This base ties a moving table, 22 kg with its load, to a roller bridge on a bench machine for rubbing glass; 12 are needed a year, for clean indoor use. With x = 0, y = 0 under the parked table's centre, it carries two rails 15 mm wide and 1,170 mm long, centred at x = −315, y = ±150, with 20 M4 screws each at 60 mm pitch; three walls 480 mm wide and 10 mm thick, centred at x = −913, 304 and 347, with M4 screws at y = ±32, ±70, ±210 and 4 mm pins at y = ±110; and two 25 mm posts at x = −435, y = ±217.5, each held by an M8 screw in its end. The faces under the rails must be level within 0.03 mm each way, feet go underneath, and switches, a small board, an earth tag and cable clips are screwed on top. The earth runs from the board's standoffs to the tag through the base's bare threads.

Only flat faces and holes are needed, so I cut it from 6061-T6 plate on a router, 1,270 x 480 x 12 mm, flush with the outer walls.

The rails lie in pockets 1 mm deep and 17 mm wide, whose floors are the only long faces that need the fine tolerance. One rail is pushed against its pocket's inner shoulder. The other has 1 mm free on each side and is set parallel to the first.

Each post stands in a recess 25 mm wide and 2 mm deep, which places it while its screw is tightened from below. The wall pins sit in blind holes 9 mm deep, so none can drop out. The wall screws' heads are sunk 4.5 mm into the underside.

Eight feet spread the load. The longest span between them along the rails is 390 mm. The table's guide blocks stand 380 mm apart, so only about half of its 216 N can press at mid-span, where it bends the plate alone by about 108 x 390³ / (48 x 69,000 x 69,120) = 0.028 mm. That comes on top of the 0.03 mm that the pockets' floors may be out, so under the loaded table a rail can lie 0.058 mm out. The steel rails stiffen the plate, but the feet are rubber and sink further than the firm ones of this sum, so the gap between roller and table must still be measured along the loaded table's travel.

CAD program (build123d, mm):

```python
"""Base plate."""

import math
from dataclasses import dataclass
from build123d import *

PX = (1, 0, 0)
PY = (0, 1, 0)
PZ = (0, 0, 1)
NZ = (0, 0, -1)
SIDES = (-1, 1)
PITCH = {2: 0.4, 3: 0.5, 4: 0.7, 5: 0.8, 6: 1, 8: 1.25, 12: 1.5}
TAP_DRILL = {2: 1.6, 3: 2.5, 4: 3.3, 5: 4.2, 6: 5, 8: 6.8, 12: 10.5}
CLEARANCE = {3: 3.4, 4: 4.5, 5: 5.5, 6: 6.6, 8: 9}
COUNTERBORE = {3: 6.5, 4: 8, 5: 10, 6: 11}
DRILL_POINT = 118
LEAD_IN = 0.5
DOWEL_TIGHT = 3.98
SWITCH_HY = 7.6  # lever's hinge above the mounting holes
SWITCH_REACH = 16  # lever's length from its hinge
SWITCH_LIFT = 12.5  # lever's slope at rest
SWITCH_ROLLER = 4.8  # roller diameter, 0 for a plain lever
SWITCH_RISE = 3.4  # roller's axis above the lever
SWITCH_PITCH = 9.5  # between the mounting holes
BASE_X0, BASE_X1, BASE_W, BASE_T = -918, 352, 480, 12
FEET = [(x, side * 205) for x in (-840, -480, -120, 270) for side in SIDES]
WALL_T = 10
HOUSING_W = 53
HOUSING_X = BASE_X1 - HOUSING_W / 2
END_WALL_X = BASE_X0 + WALL_T / 2
BEARING_WALL_X = BASE_X1 - HOUSING_W + WALL_T / 2
MOTOR_WALL_X = BASE_X1 - WALL_T / 2
WALL_XS = (END_WALL_X, BEARING_WALL_X, MOTOR_WALL_X)
WALL_SCREW_YS, WALL_DOWEL_YS = (-210, -70, -32, 32, 70, 210), (-110, 110)
RAIL_Y = 150
RAIL_X = -315
RAIL_L = 1170
RAIL_W = 15
RAIL_PITCH = 60
RAIL_HOLES = 20
RAIL_SEAT_DEPTH, RAIL_SEAT_W, RAIL_SEAT_L, RAIL_SEAT_R = 1, 17, RAIL_L + 14, 6.5
RAIL_SEAT_YS = (-RAIL_Y - (RAIL_SEAT_W - RAIL_W) / 2, RAIL_Y)  # the near rail lies against its shoulder, the far one is set to it
RAIL_SCREW_XS = [(k - (RAIL_HOLES - 1) / 2) * RAIL_PITCH for k in range(RAIL_HOLES)]
DOG_Y = -190.5
DOG_T = 7
LEVER_PRESSED = 9
LEVER_SLOPE = math.radians(SWITCH_LIFT - LEVER_PRESSED)  # while the dog under the table presses the lever
SWITCH_Y = DOG_Y - DOG_T / 2 - (SWITCH_HY + SWITCH_REACH * math.sin(LEVER_SLOPE) + SWITCH_RISE * math.cos(LEVER_SLOPE) + SWITCH_ROLLER / 2)
SWITCH_XS = (214, 234.5, -858)  # home, near limit, far limit
SWITCH_SCREWS = [(x + side * SWITCH_PITCH / 2, SWITCH_Y) for x in SWITCH_XS for side in SIDES]
BOARD_L = 110
BOARD_GAP = 0.5
BOARD_Y = -BASE_W / 2 + BOARD_GAP
BOARD_HOLES = [(side * 10.5, y) for y in (30, BOARD_L - 5) for side in SIDES]
HOSE_D = 6
MOTOR_CABLE_D = 6
FAR_LEAD_D = 3
HOSE_Y = -50
FAR_LEAD_Y = -171
MOTOR_CABLE_RUN = 230
EARTH_Y = 150
CLIP_LEG = 8
LEAD_CLIPS = [(x, FAR_LEAD_Y) for x in (-780, -530, -190, 130)]
CABLE_CLIPS = [(x, MOTOR_CABLE_RUN) for x in (-360, -170, 20, 200)]
HOSE_BASE_CLIPS = [(x, HOSE_Y) for x in (240, 100, -40, -180)]
POST_X = -435
POST_Y = 217.5
POST_RECESS = 2
POST_RECESS_D = 25


@dataclass(frozen=True)
class Holes:
    """Like holes in the face that looks along `face`. depth is that of the full diameter.

    end is "through" the wall, a drill's "point", a "flat" floor, or "cross" on the axis of a bore.
    """

    name: str
    face: tuple
    points: list
    d: float
    depth: float
    end: str = "through"
    tap: int = 0
    tap_depth: float = 0
    counterbore: tuple = ()
    mouth: float = 0
    far_mouth: bool = False
    fit: bool = False


def tapped(name, face, points, size, depth, end="point"):
    return Holes(name, face, points, TAP_DRILL[size], depth + 3 * PITCH[size] * (end == "point"), end, size, depth)


def cleared(name, face, points, size, depth, sink=0):
    return Holes(name, face, points, CLEARANCE[size], depth, counterbore=(COUNTERBORE[size], sink) if sink else ())


def reamed(name, face, points, d, depth, end="through"):
    return Holes(name, face, points, d, depth, end, mouth=d + 2 * LEAD_IN, far_mouth=end == "through", fit=True)


def drill_point(d):
    return d / 2 / math.tan(math.radians(DRILL_POINT / 2))


def by_name(*patterns):
    return {h.name: h for h in patterns}


def facing(way, point, x_dir=None):
    """The place at that point whose z axis looks that way."""
    return Plane(point, x_dir=x_dir or (PX if way[0] == 0 else PY), z_dir=way).location


def turned(profile):
    """A solid of revolution about z, from (radius, z) corners."""
    with BuildPart() as solid:
        with BuildSketch(Plane.XZ):
            Polygon(*profile, align=None)
        revolve(axis=Axis.Z)
    return solid.part


def drill(patterns):
    """Cuts the patterns into the piece that is being built. Threads stand at their major diameter."""
    for h in patterns.values():
        r, top = h.d / 2, (h.tap or h.d) / 2
        side = [(top, 0)]
        if h.counterbore:
            side = [(h.counterbore[0] / 2, 0), (h.counterbore[0] / 2, -h.counterbore[1]), (top, -h.counterbore[1])]
        elif h.mouth:
            side = [(h.mouth / 2, 0), (top, top - h.mouth / 2)]
        if h.tap and h.tap_depth < h.depth:
            side += [(top, -h.tap_depth), (r, -h.tap_depth), (r, -h.depth)]
        elif h.far_mouth:
            side += [(top, LEAD_IN - h.depth), (top + LEAD_IN, -h.depth)]
        else:
            side += [(top, -h.depth)]
        cutter = turned([(0, 0), *side, (0, -h.depth - drill_point(h.d) * (h.end == "point"))])
        with Locations(*[facing(h.face, p) for p in h.points]):
            add(cutter, mode=Mode.SUBTRACT)


def slab(x, y, z, mode=Mode.ADD):
    """A box between the limits x, y and z."""
    with Locations((min(x), min(y), min(z))):
        Box(abs(x[1] - x[0]), abs(y[1] - y[0]), abs(z[1] - z[0]), align=Align.MIN, mode=mode)


def span(size, middle=0):
    return (middle - size / 2, middle + size / 2)


def clip_screws(clips, d):
    return [(x, y - d / 2 - CLIP_LEG) for x, y in clips]


CLIP_SCREWS = clip_screws(LEAD_CLIPS, FAR_LEAD_D) + clip_screws(CABLE_CLIPS, MOTOR_CABLE_D) + clip_screws(HOSE_BASE_CLIPS, HOSE_D)
STANDOFFS = [(HOUSING_X + x, BOARD_Y + y) for x, y in BOARD_HOLES]
WALL_SCREWS, WALL_SINK = [(x, y) for x in WALL_XS for y in WALL_SCREW_YS], 4.5
POSTS = [(POST_X, side * POST_Y) for side in SIDES]
BASE_HOLES = by_name(
    tapped("rail screws", PZ, [(RAIL_X + x, side * RAIL_Y, -RAIL_SEAT_DEPTH) for side in SIDES for x in RAIL_SCREW_XS[::side]], 4, BASE_T - RAIL_SEAT_DEPTH, "through"),
    tapped("cable clips", PZ, [(x, y, 0) for x, y in CLIP_SCREWS], 4, BASE_T, "through"),
    tapped("earth screw", PZ, [(HOUSING_X, EARTH_Y, 0)], 4, BASE_T, "through"),
    tapped("board standoffs", PZ, [(x, y, 0) for x, y in STANDOFFS], 3, BASE_T, "through"),
    tapped("switch screws", PZ, [(x, y, 0) for x, y in SWITCH_SCREWS], 2, 6.5),
    reamed("wall dowels", PZ, [(x, y, 0) for x in WALL_XS for y in WALL_DOWEL_YS], DOWEL_TIGHT, 9, "point"),  # blind, so that no pin can drop out
    Holes("post recesses", PZ, [(x, y, 0) for x, y in POSTS], POST_RECESS_D, POST_RECESS, "flat"),
    cleared("post screws", PZ, [(x, y, -POST_RECESS) for x, y in POSTS], 8, BASE_T - POST_RECESS),
    cleared("wall screws", PZ, [(x, y, 0) for x, y in WALL_SCREWS], 4, BASE_T),
    Holes("wall screw heads", NZ, [(x, y, -BASE_T) for x, y in WALL_SCREWS], COUNTERBORE[4], WALL_SINK, "flat"),
    tapped("feet", NZ, [(x, y, -BASE_T) for x, y in FEET], 5, 7.2),
)

with BuildPart() as base:
    slab((BASE_X0, BASE_X1), span(BASE_W), (-BASE_T, 0))
    with BuildSketch():
        with Locations(*[(RAIL_X, y) for y in RAIL_SEAT_YS]):
            RectangleRounded(RAIL_SEAT_L, RAIL_SEAT_W, RAIL_SEAT_R)
    extrude(amount=-RAIL_SEAT_DEPTH, mode=Mode.SUBTRACT)
    drill(BASE_HOLES)

result = base.part
```
